Four arms join the body of a 0.9 kg quadcopter to its motors, 16,000 arms a year at low cost. All distances run outward from the drone's centre: the body has room for the arm from 44.8 mm, a saddle at 50 mm and a 12.05 mm bore from 66 to 70.6 mm, the motor's seat a 12.15 mm bore from 103 mm to a shoulder at 115 mm, and the motor's axis is at 130 mm. Upright 3 mm spring pins cross the arm at 50 and 109 mm and fix it at both ends. The motor lifts with up to 6 N. Its three wires, each 1.6 mm thick, must run hidden from end to end past both pins, in rain and sun.

Both bores call for a round 12 mm arm, and the wires call for a hollow one: stock tube does it. I take 6061-T6 with a 0.8 mm wall, sawn to 70 mm, so that it starts at 45 mm and ends on the seat's shoulder.

Inside, the 10.4 mm bore leaves 3.7 mm on each side of a 3 mm pin, enough for the 1.6 mm wires.

Load hardly matters. If the drilled section at 50 mm took the whole moment, 6 N × 80 mm = 480 N mm would give about 10 MPa, far below what the alloy bears. Carbon tube would save about 2 g an arm, which isn't worth its price here.

Two 3 mm holes go through both walls, 5 and 64 mm from the inner end, drilled in one jig so that they stay parallel. Ends and holes are deburred, inside too, before anodising, since a burr would cut the wires' insulation. Black anodising protects the surface outdoors.

The model, in FreeCAD:

```python
"""Arm. The origin is on its axis at the inner end, 45 mm from the drone's centre; x runs outward and z up."""

import FreeCAD as App
import Part
from FreeCAD import Vector

TUBE_D, TUBE_WALL, TUBE_FROM, TUBE_L = 12, 0.8, 45, 70
ARM_SCREW, SEAT_SCREW = 50, 109  # from the centre
SPRING_PIN_D = 3

arm = Part.makeCylinder(TUBE_D / 2, TUBE_L).cut(Part.makeCylinder(TUBE_D / 2 - TUBE_WALL, TUBE_L))
arm = arm.rotated(Vector(0, 0, 0), Vector(1, 1, 1), 120)  # z to x, x to y
for x in (ARM_SCREW - TUBE_FROM, SEAT_SCREW - TUBE_FROM):
    arm = arm.cut(Part.makeCylinder(SPRING_PIN_D / 2, 2 * TUBE_D, Vector(x, 0, -TUBE_D)))

result = arm
Part.show(result)
```
